Foot of an optical stage, carrying its rotation bearing and fine drive. Heights are from the bench, x and y from the rotation axis, in mm.

- M6 breadboard, 25 mm grid, bolted from above through an 11 mm platform hole 28 mm off the axis.
- Bearing 41 across, 8 tall, top at 23.85; its cover's M3 screws at x, y ±17. Regreased in place.
- Platform: 83 mm degree dial, underside at 24; read to 5 arc minutes.
- Clamp ring 37 across, height 5.5 to 13.5. Its 9 mm arm end travels x -8 to 5 at y -26; opposite, its 6 mm screw leaves through the rim.
- Along y -26, height 9.5: micrometer stem 9.5 × 9.5, shoulder at x 22, 15 mm grip; M9 × 0.75 spring housing, shoulder at x -25.5, 5.9 mm plunger.
- 30 N, 38 mm off the axis.
- Dry laser lab; 500 a year.

Bearing, dial and fine drive share one axis, so the base is a disc turned from 6061-T6, then pocketed and cross-bored on the mill. Black anodising keeps it dull near the beams.

The 41 mm seat is 7.85 mm deep. The 8 mm bearing stands 0.15 mm proud, so the cover clamps the bearing and not the base. The pocket for the clamp ring leaves 0.5 mm beyond each end of the arm's travel, so its walls don't cut the micrometer's stroke short.

The four bench holes lie on 50 × 25 mm, the grid rectangle whose corners are 28 mm off the axis, where the platform's hole passes. Counterbores 8 mm deep sink the 6 mm screw heads. A drilled way from the rim takes grease up to the bearing's outer ring.

On the rim, 30 vernier spaces over 29° read 2 arc minutes. They are cut after anodising, so they show bright.

CAD program (build123d, mm):

```python
"""Base."""

from math import radians, tan
from build123d import *

PITCH = {3: 0.5, 4: 0.7, 5: 0.5, 6: 1, 8: 0.75, 9: 0.75, 22: 1}  # ISO metric threads; M5, M8, M9 and M22 are fine
CLEAR = {3: 3.4, 4: 4.5, 6: 6.6}
COUNTERBORE = {3: 6, 4: 8, 6: 11}
EDGE, LEAD_IN = 0.5, 0.3
TICK_DEPTH, TICK_VEE = 0.15, 60  # lines 0.17 wide
TICK_HALF = TICK_DEPTH * tan(radians(TICK_VEE / 2))
SET_L = 4  # length of all set screws
GRID = 25  # the holes for the M6 bench screws are spaced as on the metric breadboard
BASE_D, BASE_H = 84, 23.7
BEARING_D = 41
BEARING_H = 8
LEDGE_D = 36
NIP = 0.15
COVER_SCREW = 17
COVER_TAP = 6.5
HEAD_D = 9
CAVITY_D, CAVITY_H, POCKET_L, POCKET_R = 38, 13.8, 32, 3.5
CLAMP_SLOT = (30, 7)
CLAMP_SLOT_X = 2.5
CLAMP_SLOT_DEPTH = 16
DRIVE_Y, DRIVE_Z = -26, 9.5  # line of the micrometer and its return spring
MIKE_X, MIKE_BORE = 22, 16
STEM_D, STEM_L = 9.5, 9.5  # micrometer head: 9.5 h6 stem
MIKE_IN = 8
MIKE_OUT = 5
OVERRUN = 0.5  # the head's own stroke ends this far before the arm meets its pocket
HOUSING_X = -25.5
HOUSING_SEAT = 12
HOUSING_THREAD = 9
HOUSING_TAP = 7
PLUNGER_D = 6
PORT_Z = 11.5  # the hole in the rim serves as a grease port
PORT_L, RISER_X, RISER_D, RISER_L = 20.5, 21.3, 2.5, 14.2  # it comes up beside the bearing, to the groove round its outer ring
FOOT_HOLES = [(x * GRID, y * GRID / 2) for x in (-1, 1) for y in (-1, 1)]
FOOT_SINK = 8
BEARING_Z = BASE_H + NIP - BEARING_H
SWING = (-MIKE_IN - OVERRUN, MIKE_OUT + OVERRUN)  # of the arm's head
POCKET_X, POCKET_W = sum(SWING) / 2, SWING[1] - SWING[0] + HEAD_D
STEM_SEAT, STEM_SCREW_X = STEM_L + 0.5, MIKE_X - STEM_L / 2
BASE_TICKS = [(-99 + i * 29 / 30, 2.8 if i % 5 else 4.2) for i in range(31)]  # 2 minute vernier


def four(x, y):
    return [(-x, -y), (x, -y), (x, y), (-x, y)]


DOWN = (Align.CENTER, Align.CENTER, Align.MAX)
RIGHT = (0, 90, 0)
LEFT = (0, -90, 0)
BELOW = (180, 0, 0)


def holes(points, facing, *steps):
    """Stepped holes in a face that looks the given way; each step is (diameter, depth)."""
    with Locations([Location(p, facing) for p in points]):
        for d, depth in steps:
            Cylinder(d / 2, depth, align=DOWN, mode=Mode.SUBTRACT)


def tapped(d, depth):
    return (d, depth), (d - PITCH[d], depth + 2 * PITCH[d])


def reamed(d, depth):
    return (d, depth), (round(d - 0.2, 1), depth + 0.5)


def engrave(places_and_lengths):
    """Vee lines, each along the z of its place; x is square to the face."""
    for length in sorted({length for _, length in places_and_lengths}):
        with BuildPart(mode=Mode.PRIVATE) as line:
            with BuildSketch():
                Polygon((TICK_DEPTH, 0), (0, TICK_HALF), (-TICK_DEPTH, 0), (0, -TICK_HALF))
            extrude(amount=length)
        with Locations([place for place, long in places_and_lengths if long == length]):
            add(line.part, mode=Mode.SUBTRACT)


def turned(outline):
    """A solid of revolution about z from its (diameter, z) corners."""
    with BuildPart() as body:
        with BuildSketch(Plane.XZ):
            Polygon([(d / 2, z) for d, z in outline], align=None)
        revolve(axis=Axis.Z)
    return body.part


def land(d, z0, z1, first=0, last=0):
    """Corners of one turned diameter from z0 up to z1, with a chamfer at either end."""
    corners = [(d - 2 * first, z0), (d, z0 + first), (d, z1 - last), (d - 2 * last, z1)]
    return list(dict.fromkeys(corners))


def solid(outline):
    return turned([(0, outline[0][1]), *outline, (0, outline[-1][1])])


BASE_OUTLINE = land(BASE_D, 0, BASE_H, EDGE, LEAD_IN)

with BuildPart() as base:
    add(solid(BASE_OUTLINE))
    holes([(0, 0, BASE_H)], (0, 0, 0), (BEARING_D, BASE_H - BEARING_Z), (LEDGE_D, BASE_H))
    with BuildSketch():  # room for the clamp ring, its arm and its boss
        Circle(CAVITY_D / 2)
        with PolarLocations(0, 2), Locations((POCKET_X, -POCKET_L / 2)):
            RectangleRounded(POCKET_W, POCKET_L, POCKET_R)
    extrude(amount=CAVITY_H, mode=Mode.SUBTRACT)
    with BuildSketch(Plane.XZ.offset(-BASE_D / 2)), Locations((CLAMP_SLOT_X, DRIVE_Z)):
        SlotOverall(*CLAMP_SLOT)
    extrude(amount=CLAMP_SLOT_DEPTH, mode=Mode.SUBTRACT)
    mike, housing = [(MIKE_X, DRIVE_Y, DRIVE_Z)], [(HOUSING_X, DRIVE_Y, DRIVE_Z)]
    holes(mike, LEFT, (MIKE_BORE, BASE_D / 2))
    holes(mike, RIGHT, *reamed(STEM_D, STEM_SEAT), (PLUNGER_D, MIKE_X - HOUSING_X))
    holes(housing, RIGHT, (HOUSING_SEAT, BASE_D / 2))
    holes(housing, LEFT, *tapped(HOUSING_THREAD, HOUSING_TAP))
    holes([(STEM_SCREW_X, DRIVE_Y, 0)], BELOW, (4, DRIVE_Z))
    holes([(BASE_D / 2, 0, PORT_Z)], RIGHT, (4, SET_L + 2), (4 - PITCH[4], PORT_L))
    holes([(RISER_X, 0, BASE_H)], (0, 0, 0), (RISER_D, RISER_L))
    holes([(x, y, BASE_H) for x, y in FOOT_HOLES], (0, 0, 0), (COUNTERBORE[6], FOOT_SINK), (CLEAR[6], BASE_H))
    holes([(x, y, BASE_H) for x, y in four(COVER_SCREW, COVER_SCREW)], (0, 0, 0), *tapped(3, COVER_TAP))
    engrave([(Rot(Z=a) * Pos(BASE_D / 2, 0, BASE_H - length), length) for a, length in BASE_TICKS])

result = base.part
```
